This vessel holds at least 75 cm³ of gallium, indium, aluminium or arsenic at up to 1,400 °C in ultra-high vacuum and must not contaminate it; 40 a year are needed. It hangs mouth upward by a 41 mm lip on a flat seat with a 34.4 mm bore, and tabs that reach in to 33.6 mm diameter close on the lip 1 mm above the seat. Heater rings of 31.8 mm bore surround it from 8 mm below the seat downward, a temperature sensor's tip waits 133.7 mm below the seat, and with the source held level a frozen half charge weighs 3 N.

Molten aluminium attacks graphite, and semiconductor work tolerates very little impurity. That leads to pyrolytic boron nitride, deposited from gas onto a graphite former.

The rings allow 31 mm outside with 0.4 mm to spare all round. A 1 mm wall leaves a 29 mm bore, and 132 mm of depth then gives about 84.6 cm³. The bottom stops 1.7 mm above the sensor.

Deposition sets the details. The wall is even everywhere, lip included. The radius shrinks by 0.4 mm towards the bottom, so the vessel slips off its former. Sharp corners would make the layers split, so the bottom is rounded to 4 mm inside and the lip's root to 2.5 mm inside. Outside, the root's 1.5 mm radius ends at 34 mm diameter, just within the seat's bore, so the lip lies flat.

Held level, the frozen charge bends the wall with 3 N × 99 mm / 707 mm³ = 0.4 MPa.

The part in build123d (millimetres):

```python
"""Crucible, mouth up. z = 0 is the lip's top face; the seat is at z = -1."""

from build123d import *

LIP_D = 41
CRUCIBLE_BORE = 29
LIP_R = 2.5
CRUCIBLE_L, CRUCIBLE_WALL, CRUCIBLE_TAPER, BOTTOM_R = 133, 1, 0.4, 4

top, bottom = CRUCIBLE_BORE / 2, CRUCIBLE_BORE / 2 - CRUCIBLE_TAPER
wall, depth = CRUCIBLE_WALL, CRUCIBLE_L - CRUCIBLE_WALL
with BuildPart() as crucible:
    with BuildSketch(Plane.XZ) as section:
        Polygon((0, -CRUCIBLE_L), (bottom + wall, -CRUCIBLE_L), (top + wall, -wall), (LIP_D / 2, -wall),
                (LIP_D / 2, 0), (top, 0), (bottom, -depth), (0, -depth), align=None)
        for corner, radius in [((top, 0), LIP_R), ((top + wall, -wall), LIP_R - wall),
                               ((bottom, -depth), BOTTOM_R), ((bottom + wall, -CRUCIBLE_L), BOTTOM_R + wall)]:
            fillet(section.vertices().sort_by_distance(corner)[0], radius)
    revolve(axis=Axis.Z)

result = crucible.part
```
